Lid of a plug-in optical transceiver, 200,000 a year, which also latches it into a switch's cage. Datum, mm: x rearward from the cage stop, z up from the casing's lower face. Outer face z 8.55, width 13.55.
- Cage tongue with a hole: holding face at x 2.45 to 2.65, 0.40 to 0.75 high, within 2.65 x 2.6; 90 N.
- Trough: seam z 6.9, nose 9.35, inside 11.9 wide; 20° hooks from x 35.2, z 7.9, on walls 12.2 apart; M1.6 countersunk screws at x -3.1, y ±4.45.
- Handle journals to be kept down: x -7.55, top z 9.28.
- Release slide: 4.6 wide, top z 9.05, travels 2.25 and tilts 6°; prongs at y ±1.93 rise beside the latch. A lip in front, its back at x -7.25, stands to z 10.35.
- Slide's return spring: 1.45 across, axis at y 0, z 7.65; it ends at x 0.2 on the trough's lug, which is 0.6 long, 1.1 wide and reaches z 8.4.
- Optics clamp: top z 7.38; under the slide's prongs its two ramps climb to z 8.15 at x 1.45.
- Soft 0.75 pads, squeezed a quarter: on a chip (x 21.5, z 7.05) and the board (x 35.2, z 6.3).
- Spring strip, 0.12 thick, snaps on: band x 4.4 to 10, fingers forward to x 0.6; two lances at x 8 and two claws at x 8.95 to 10 drop into the lid.
- Label: 23.6 x 9.6 x 0.1.

The 90 N decides the latch: a fixed post, cast in one with the lid, so no pivot carries the load. It is 1.8 x 2.0 mm and 0.65 high, with an upright face at x = 2.6 and a ramp behind. Its base of about 2.4 mm² sees 90 / 2.4 = 38 MPa in shear. Held at half its height, it also bends: 90 x 0.325 = 29 N·mm on a section modulus of about 0.7 mm³ adds 42 MPa at the upright face. Nickel-plated die-cast zinc, which yields at about 210 MPa, takes both and forms the windows and countersinks without machining.

Two rear tongues slope at the hooks' 20°, and the soft pads press them up against the hooks. Screws are needed only at the nose, where two ears also cover the handle's journals.

The slide's tunnel has a roof that rises at 6°. It leaves room for the tilt, while its low end holds the slide's front down.

Over the chip the ceiling is at z = 7.6, so a 0.75 mm pad is squeezed to 0.55. A lip laps the seam by 0.5 mm. The label lies in a recess 0.2 mm deep, clear of the cage.

The part in FreeCAD (millimetres):

```python
"""Cover."""

import FreeCAD as App
import Part
from FreeCAD import Vector
from math import radians, sin, tan

PLAY, GAP, DRAFT, EDGE_R, CORNER_R = 0.05, 0.1, 1, 0.2, 0.4
WIDTH = 13.55
HEIGHT = 8.55
OPENING_X, OPENING_W = 36.8, 12.2
POST_X, POST_L, POST_W, POST_H, POST_FLAT, POST_FLANK = 2.6, 2.0, 2.0, 0.65, 0.75, 0.5
NOSE_X, NOSE_W, NECK_X, NECK_W, EAR_R = -8.9, 13.7, -5.7, 12.3, 0.5
NOSE_SEAM = 9.35
NOSE_TOP = 10.35
BLOCK_X = -1.2
SEAM = 6.9
CEILING = 7.6
INSIDE_W = 11.9
LAP_X, LAP_T, LAP_Z = 4.6, 0.6, 6.4
GUARD_X = 35.2
TAIL_CHAMFER = 0.55
HOOK_L, HOOK_TOP, HOOK_ANGLE, HOOK_PLAY = 1.0, 7.9, 20, 0.08
TAIL_WALL = 0.8
LABEL_X = 23.2
RECESS_L, RECESS_W, RECESS_DEEP = 24.2, 10.3, 0.2
SCREW_X = -3.1
SCREW_Y = 4.45
HEAD_D = 2.4
SCREW_D = 1.6
STEP_X = BLOCK_X + GAP
RETAINER_TOP = 7.3
PIP_H = 0.08
CARD_W = 9.2
BOARD_TOP = HEIGHT - 2.25
KEY_X = 30.5
PAD_T = 0.75
CUSHION_X, CUSHION_L, CUSHION_W, SQUEEZE = 35.2, 1.6, 8.0, 0.2
NOTCH_W, BRIDGE_X, BRIDGE_W = 7.0, -4.9, 5.3
TILT = 6
SPRING_Z = 7.65
BORE_D = 1.6
LUG_X = 0.2
LUG_L = 0.6
WELL_W, WELL_Z, RAMP_X, RAMP_L, SLOT_X, SLOT_Y = 5.4, 8.05, 3.5, 0.7, 1.6, 1.35
TUNNEL_Z = NOSE_SEAM - BRIDGE_X * tan(radians(TILT))
BEND_R = 0.5
SEAT_X = 10.15
SPINE_GAP = 0.25
SEAT_DEEP = 0.09
RELIEF_X, RELIEF_DEEP = 2.4, 0.3
FLAP_Y = 2.65
FLAP_STEP_X = 5.2
FINGER_W = 1.3
FINGER_PITCH = 1.7
FLAP_FINGER_Y = 4.7
LANCE_X = 8.0
LANCE_W = 1.45
LANCE_Y = 4.75
LANCE_L = 0.75
LANCE_GAP = 0.45
CUT_ROOT = 4.55
CATCH_DEEP = 0.35
CLAW_Y = 1.5
CLAW_HOLE_L = 1.65
CLAW_HOLE_W = 1.15
FLAP_EDGE = FLAP_FINGER_Y - (FINGER_PITCH + FINGER_W) / 2
SIDES = (1, -1)
TOL = 0.001


def span(x0, x1, width, z0, z1, draft, y=0):
    """A block from x0 to x1, centred on y, which narrows from z0 to z1."""
    height = abs(z1 - z0)
    inset = height * tan(radians(draft))
    half = width / 2
    shape = Part.makeWedge(x0, 0, -half, inset - half, x0 + inset, x1, height, half, half - inset, x1 - inset)
    shape.rotate(Vector(0, 0, 0), Vector(1, 0, 0), 90 if z1 > z0 else -90)
    shape.translate(Vector(0, y, z0))
    return shape


def block(x0, x1, width, z0, z1, y=0):
    """A box from x0 to x1 and from z0 to z1, centred on y."""
    return Part.makeBox(x1 - x0, width, z1 - z0, Vector(x0, y - width / 2, z0))


def pocket(x0, x1, width, mouth, floor, y=0):
    """A cored pocket from x0 to x1, centred on y, which narrows from its mouth to its floor."""
    return span(x0, x1, width, mouth, floor, DRAFT, y)


def outline(width, *points):
    """A closed profile in the XZ plane, extruded to a width centred on that plane."""
    corners = [Vector(x, -width / 2, z) for x, z in points]
    return Part.Face(Part.makePolygon(corners + corners[:1])).extrude(Vector(0, width, 0))


def rectangle(x0, x1, width):
    """The corners of a rectangle from x0 to x1, centred on the X axis."""
    return [(x0, -width / 2), (x1, -width / 2), (x1, width / 2), (x0, width / 2)]


def rounded(points, radius, z0, z1, draft):
    """A convex profile with rounded corners, which narrows from z0 to z1."""
    inset = abs(z1 - z0) * tan(radians(draft))
    wires = []
    for z, r in ((z0, radius), (z1, radius - inset)):
        corners = [Vector(x, y, z) for x, y in points]
        arcs = []
        for i, corner in enumerate(corners):
            back = (corners[i - 1] - corner).normalize()
            ahead = (corners[(i + 1) % len(corners)] - corner).normalize()
            half = back.getAngle(ahead) / 2
            inward = (back + ahead).normalize()
            centre = corner + inward * (radius / sin(half))
            reach = radius / tan(half)
            start = centre + (corner + back * reach - centre) * (r / radius)
            end = centre + (corner + ahead * reach - centre) * (r / radius)
            arcs.append(Part.Arc(start, centre - inward * r, end))
        edges = []
        for i, arc in enumerate(arcs):
            following = arcs[(i + 1) % len(arcs)]
            edges.append(arc.toShape())
            edges.append(Part.LineSegment(arc.EndPoint, following.StartPoint).toShape())
        wires.append(Part.Wire(edges))
    return Part.makeLoft(wires, True, True)


def collar_seat():
    """The shallow band that the collar lies in, deeper where its fingers' tips dip."""
    bands = []
    for length, deep in ((SEAT_X, SEAT_DEEP), (RELIEF_X, RELIEF_DEEP)):
        core = block(0, length, WIDTH - 2 * deep, deep, HEIGHT - deep)
        core = core.makeFillet(BEND_R, [e for e in core.Edges if abs(e.CenterOfMass.x - length / 2) < TOL
                                        and abs(e.CenterOfMass.y) > TOL
                                        and abs(e.CenterOfMass.z - HEIGHT / 2) > TOL])
        bands.append(block(0, length, WIDTH + 1, -0.5, HEIGHT + 0.5).cut(core))
    return bands[0].fuse(bands[1])


def slider_tunnel():
    """Room for the slider and its prongs. The roof rises at the slider's tilt; its low end holds the slider's front down."""
    tunnel = pocket(NECK_X, STEP_X, BRIDGE_W - GAP, SEAM, NOSE_TOP)
    for s in SIDES:
        tunnel = tunnel.fuse(
            pocket(BLOCK_X, SLOT_X, WELL_W / 2 - SLOT_Y, SEAM, NOSE_TOP, s * (WELL_W / 2 + SLOT_Y) / 2)
        )
    roof = [(x, TUNNEL_Z + x * tan(radians(TILT))) for x in (LAP_X, NOSE_X)]
    return tunnel.common(outline(2 * WELL_W, (NOSE_X, LAP_Z), (LAP_X, LAP_Z), *roof))


wedge = [
    (x, HOOK_TOP - HOOK_PLAY - (x - GUARD_X) * tan(radians(HOOK_ANGLE)))
    for x in (GUARD_X + HOOK_L - 2 * GAP, GUARD_X - 1)
]

# lid and rear wall
cover = span(-GAP, GUARD_X - GAP, WIDTH, SEAM, HEIGHT, DRAFT / 2)
cover = cover.makeFillet(
    EDGE_R, [e for e in cover.Edges if e.CenterOfMass.z > HEIGHT - TOL and abs(e.CenterOfMass.y) > 1]
)
tail = block(GUARD_X - 1, OPENING_X, OPENING_W - 2 * GAP, SEAM, HEIGHT)
tail = tail.makeChamfer(
    TAIL_CHAMFER,
    [e for e in tail.Edges if e.CenterOfMass.x > OPENING_X - TOL and e.CenterOfMass.z > HEIGHT - TOL],
)
cover = cover.fuse(tail)

# sloping tongues with room for the plating; cushion and pad press them up against the guard walls' hooks
cover = cover.fuse(outline(WIDTH - GAP, *[(x, SEAM) for x, _ in reversed(wedge)], *wedge))

# lip that laps the seam inside the body's walls
for x0, x1, width in (
    (LAP_X, OPENING_X - TAIL_WALL - CORNER_R, INSIDE_W - GAP),
    (GUARD_X, OPENING_X, CARD_W + GAP),
):
    cover = cover.fuse(span(x0, x1, width, SEAM, LAP_Z, 2 * DRAFT))

# collar seat, with the spine that stands between the collar's flaps
cover = (
    cover.cut(collar_seat())
    .fuse(block(0, FLAP_STEP_X - GAP, 2 * (FLAP_EDGE - SPINE_GAP), CEILING, HEIGHT))
    .fuse(block(0, SEAT_X, 2 * (FLAP_Y - SPINE_GAP), CEILING, HEIGHT))
)

# nose plate, with ears over the bail's journals
plate = rounded(rectangle(NECK_X, 0, NOSE_W), CORNER_R, SEAM, NOSE_TOP, DRAFT / 2)
plate = plate.makeFillet(EDGE_R, [e for e in plate.Edges if e.CenterOfMass.z > NOSE_TOP - TOL])
ears = block(NOSE_X, BRIDGE_X, NECK_W, NOSE_SEAM, NOSE_TOP)
ears = ears.makeFillet(
    EAR_R, [e for e in ears.Edges if e.CenterOfMass.x < NOSE_X + TOL and e.CenterOfMass.z > NOSE_TOP - TOL]
)
cover = (
    cover.fuse(plate)
    .fuse(ears)
    .cut(pocket(NOSE_X - 1, STEP_X, NOSE_W + 1, SEAM, NOSE_SEAM))
    .cut(pocket(NOSE_X - 1, NECK_X, NOTCH_W, NOSE_SEAM, NOSE_TOP))
    .cut(pocket(NOSE_X - 1, BRIDGE_X, BRIDGE_W, NOSE_SEAM, NOSE_TOP))
)
down = Vector(0, 0, -1)
for s in SIDES:
    head = Vector(SCREW_X, s * SCREW_Y, NOSE_TOP)
    cover = cover.cut(Part.makeCylinder(SCREW_D / 2 + GAP, NOSE_TOP - SEAM, head, down)).cut(
        Part.makeCone(HEAD_D / 2 + PLAY, 0, HEAD_D / 2 + PLAY, head, down)
    )

# inside: rooms for the retainer, the board's parts, its cushion and the slider
cover = (
    cover.cut(pocket(NECK_X, LAP_X, INSIDE_W, SEAM, RETAINER_TOP + PIP_H))
    .cut(pocket(LAP_X - GAP, CUSHION_X - CUSHION_L / 2, INSIDE_W - GAP - 2 * LAP_T, LAP_Z, CEILING))
    .cut(
        pocket(
            KEY_X, CUSHION_X + CUSHION_L / 2 + 2 * GAP, CUSHION_W + 2 * GAP, LAP_Z, BOARD_TOP + PAD_T - SQUEEZE
        )
    )
    .cut(slider_tunnel())
)

# well for the cage's tongue, and openings for the spring and its lug
well = outline(WELL_W, (0, WELL_Z), (RAMP_X, WELL_Z), (RAMP_X + RAMP_L, HEIGHT), (0, HEIGHT))
left, right = Vector(BLOCK_X, -BORE_D / 2, SPRING_Z), Vector(BLOCK_X, BORE_D / 2, SPRING_Z)
arch = Part.Arc(left, Vector(BLOCK_X, 0, SPRING_Z + BORE_D / 2), right).toShape()
legs = Part.makePolygon(
    [right, Vector(BLOCK_X, BORE_D / 2, LAP_Z), Vector(BLOCK_X, -BORE_D / 2, LAP_Z), left]
)
bore = Part.Face(Part.Wire([arch] + legs.Edges)).extrude(Vector(LUG_X - BLOCK_X, 0, 0))
cover = cover.cut(well).cut(pocket(0, LUG_X + LUG_L + 2 * GAP, WELL_W - GAP, SEAM, HEIGHT)).cut(bore)

# retention post, SFF-8432
flank, tip, top = POST_X + POST_FLANK, POST_X + POST_L, HEIGHT + POST_H
profile = [
    (POST_X, -POST_W / 2),
    (flank, -POST_W / 2),
    (tip, 0),
    (flank, POST_W / 2),
    (POST_X, POST_W / 2),
]
post = rounded(profile, EDGE_R, WELL_Z, top, DRAFT)
cover = (
    cover.fuse(block(flank, RAMP_X + RAMP_L, POST_W + GAP, WELL_Z, HEIGHT))
    .fuse(post)
    .cut(outline(2 * POST_W, (POST_X + POST_FLAT, top), (tip, HEIGHT), (tip, top)))
)

# catches for the collar's lances and claws, and the label's recess
for s in SIDES:
    cover = cover.cut(
        pocket(
            LANCE_X - LANCE_W / 2 - LANCE_GAP,
            LANCE_X + LANCE_W / 2 + LANCE_GAP,
            LANCE_Y + LANCE_L - CUT_ROOT + GAP,
            HEIGHT,
            HEIGHT - CATCH_DEEP,
            s * (LANCE_Y + LANCE_L + CUT_ROOT) / 2,
        )
    ).cut(pocket(SEAT_X - CLAW_HOLE_L, SEAT_X, CLAW_HOLE_W, HEIGHT, SEAM, s * (CLAW_Y - GAP + CLAW_HOLE_W / 2)))
recess = rounded(
    rectangle(LABEL_X - RECESS_L / 2, LABEL_X + RECESS_L / 2, RECESS_W),
    CORNER_R,
    HEIGHT,
    HEIGHT - RECESS_DEEP,
    2 * DRAFT,
)
cover = cover.cut(recess)

result = cover.removeSplitter()
Part.show(result)
```
